Cover the worm reducer at the rear of a steered wheel fork against mud and rain. It must come off with hand tools.

Datum: the floor under the steering axis, with x outboard and y rearward. With its chain adjuster, the reducer fills x -31.5 to 82, y 132 to 283, z 579 to 797. Outboard, the fork arm begins at x = 82. Its edge offers a rear face at y = 291.7 and a top face at z = 799.7, with M5 threads at x = 95: two in the rear (z = 600 and 770) and one on top (y = 215).

The fork turns under a fixed head, whose skirt has a 122.5 mm radius and hangs to z = 762; farther out, nothing is below z = 812. Two cables drop in at x = -50, y = 156 through a split grommet for a 32 mm hole; the thicker is 12 mm. The reducer's input neck and the motor, in front of that, are covered separately. 60 a year, two per machine.

The fork arm already closes the outboard side, so the cover needs only a back, a top, a floor and an inboard wall. All three others fold off the back panel, which makes it one piece of 1.5 mm DC01 with three bends and no welding. The load is only mud.

The back and top lap over the arm's edge and take the three M5 screws in 5.5 mm holes. The floor stops at x = 80, just short of the arm. The top clears the reducer at full chain adjustment by 3 mm and passes 11 mm below the fixed head.

The front edge is at y = 125, outside the skirt's 122.5 mm radius, because the cover rises higher than the skirt's lower edge. The inboard wall is at x = -80, which leaves 47 mm beside the reducer for the cables that enter through the 32 mm hole.

If that hole were closed, the cables would still hold the cover when its three screws are out: both would first have to be unplugged at the motor and drawn through. So a 16 mm wide slot runs from the hole to the front edge, and the cover slides off rearward past the 12 mm cable once the split grommet is out. Five sixths of the hole's rim remain to hold the grommet. An open slot would let rain in, so a 2 mm rubber flap, 40 mm wide, lies over it from the grommet to the front edge, glued to the top along its outboard side only, so that it lifts for the cables. It still passes 9 mm below the fixed head. The flap is a separate piece, which the model doesn't have yet.

The cover must slide 158 mm to clear the reducer, but with the wheel straight ahead the machine's side box stands 131 mm behind it. The wheel is therefore steered first, until the cover faces outboard.

CAD program (build123d, mm):

```python
"""Hood A."""

import math
from build123d import *

X, Y, Z = Vector(1, 0, 0), Vector(0, 1, 0), Vector(0, 0, 1)
SKIN = 1.5
CLEAR = {3: 3.4, 4: 4.5, 5: 5.5, 6: 6.6, 8: 9, 10: 11, 12: 13.5}
GROMMET_D = 32
FORK_X = 82
RIM_IN = SKIN + 0.8
CROWN_HALF = 103.5
SHROUD = [(-150, 740), (117, 740), (117, 802), (294, 802), (294, 572), (45, 200), (-56, 200), (-74, 226), (-74, 460), (-150, 582)]
HOOD_BACK = SHROUD[3][0] - RIM_IN + SKIN
HOOD_TOP = SHROUD[3][1] - RIM_IN + SKIN
HOOD_FRONT, HOOD_INNER, HOOD_BOTTOM = 125, -80, 572


def at(point, axis=Z, across=None):
    """A place whose z runs along axis."""
    axis = Vector(axis).normalized()
    return Location(Plane(point, x_dir=across or (X if abs(axis.X) < 1e-6 else Z.cross(axis)), z_dir=axis))


def inset(points, by):
    """The polygon with every edge moved inward: by one distance, or by one for each edge."""
    p = [complex(*q[:2]) for q in points]
    by = by if isinstance(by, list) else [by] * len(p)
    left = 1j if sum((a.conjugate() * b).imag for a, b in zip(p, p[1:] + p[:1])) > 0 else -1j
    normals = [left * (b - a) / abs(b - a) for a, b in zip(p, p[1:] + p[:1])]
    moved = []
    for k, q in enumerate(p):
        m, n = normals[k - 1], normals[k]
        turn = (m.conjugate() * n).imag
        q += n * by[k] if abs(turn) < 1e-6 else 1j * (by[k] * m - by[k - 1] * n) / turn
        moved.append((q.real, q.imag, *points[k][2:]))
    return moved


def outline(points, plane=Plane.XY):
    """A flat face through the points; a third number rounds that corner."""
    face = Face(Wire.make_polygon([q[:2] for q in points]))
    for q in points:
        if len(q) > 2:
            face = face.fillet_2d(q[2], [min(face.vertices(), key=lambda v: (v.center() - Vector(*q[:2])).length)])
    return plane * (face if face.normal_at().Z > 0 else -face)


def holes(d, places, reach=12):
    """Holes along the places' z, through whatever lies within reach of them."""
    with Locations(*places):
        Cylinder(d / 2, 2 * reach, mode=Mode.SUBTRACT)


def common_run(edge, other):
    """The stretch of the first edge that the second lies along, or None."""
    (a, b), way = edge, (edge[1] - edge[0]).normalized()
    if any((q - a).cross(way).length > 0.01 for q in other):
        return None
    lo, hi = sorted((q - a).dot(way) for q in other)
    lo, hi = max(lo, 0), min(hi, (b - a).length)
    return (lo, hi) if hi - lo > 1 else None


def folded(t, metal, *panels, r=None, relief=0):
    """Folded sheet from the flat panels of one of its skins; the metal lies toward `metal` from the first.
    Each later panel is bent, with inner radius r, from the first one that it meets, and stops short of any other."""
    r = r or t
    corners = [[(Vector(*q[:3]), q[3:]) for q in panel] for panel in panels]
    edges = lambda k: [(a[0], b[0]) for a, b in zip(corners[k], corners[k][1:] + corners[k][:1])]
    normal = lambda k: sum((a.cross(b) for a, b in edges(k)), Vector()).normalized()
    meets = lambda k: [(j, m, n) for j in range(k) for m, e in enumerate(edges(j)) for n, f in enumerate(edges(k)) if common_run(e, f)]
    if normal(0).dot(Vector(metal)) > 0:
        corners[0].reverse()
    back, bends = [[0] * len(panel) for panel in panels], []
    for k in range(1, len(panels)):
        j, m, n = meets(k)[0]
        if (edges(j)[m][1] - edges(j)[m][0]).dot(edges(k)[n][1] - edges(k)[n][0]) > 0:
            corners[k].reverse()
        (j, m, n), *seams = meets(k)
        way, angle = (edges(j)[m][1] - edges(j)[m][0]).normalized(), normal(j).get_angle(normal(k))
        convex = normal(j).cross(normal(k)).dot(way) > 0
        back[j][m] = back[k][n] = (r + t * convex) * math.tan(math.radians(angle / 2))
        bends.append((j, m, k, n, way, angle, convex))
        for i, _, seam in seams:
            back[k][seam] = t * normal(i).cross(normal(k)).length + 0.5
    solids, trimmed = [], []
    for k, panel in enumerate(corners):
        plane = Plane(panel[0][0], z_dir=normal(k))
        flat = inset([(*tuple(plane.to_local_coords(q))[:2], *radius) for q, radius in panel], back[k])
        trimmed.append([plane.from_local_coords(q[:2]) for q in flat] * 2)
        solids.append(Solid.extrude(outline(flat, plane), normal(k) * -t))
    for j, m, k, n, way, angle, convex in bends:
        start = trimmed[j][m]
        ends = sorted((q - start).dot(way) for q in (*trimmed[j][m:m + 2], *trimmed[k][n:n + 2]))
        a, b = start + way * (ends[1] + relief), start + way * (ends[2] - relief)
        root = Face(Wire.make_polygon([a, b, b - normal(j) * t, a - normal(j) * t]))
        solids.append(Solid.revolve(root, angle, Axis(a - normal(j) * (r + t), way) if convex else Axis(a + normal(j) * r, -way)))
    add(solids)


HOOD_SCREWS = [at((95, HOOD_BACK, 600), Y), at((95, HOOD_BACK, 770), Y), at((95, 215, HOOD_TOP))]
HOOD_GROMMET_AT = (-50, 156)  # the drive's cables come in here
CABLE_SLOT_W = 16  # lets the cover slide off past the 12 mm cable; a 2 mm rubber flap, 40 wide, is glued over it

x0, x1, y0, y1, z0, z1 = HOOD_INNER, CROWN_HALF, HOOD_FRONT, HOOD_BACK, HOOD_BOTTOM, HOOD_TOP
with BuildPart() as p:
    folded(SKIN, -Y, [(x0, y1, z0), (x1, y1, z0), (x1, y1, z1), (x0, y1, z1)],
           [(x0, y1, z1), (x1, y1, z1), (x1, y0, z1), (x0, y0, z1)],
           [(x0, y1, z0), (FORK_X - 2, y1, z0), (FORK_X - 2, y0, z0), (x0, y0, z0)],
           [(x0, y1, z0), (x0, y1, z1), (x0, y0, z1), (x0, y0, z0)])
    holes(CLEAR[5], HOOD_SCREWS)
    holes(GROMMET_D, [Pos(*HOOD_GROMMET_AT, z1)])
    with Locations((HOOD_GROMMET_AT[0], y0, z1)):  # the slot, from the hole to the front edge
        Box(CABLE_SLOT_W, 2 * (HOOD_GROMMET_AT[1] - y0), 4 * SKIN, mode=Mode.SUBTRACT)

result = p.part
```
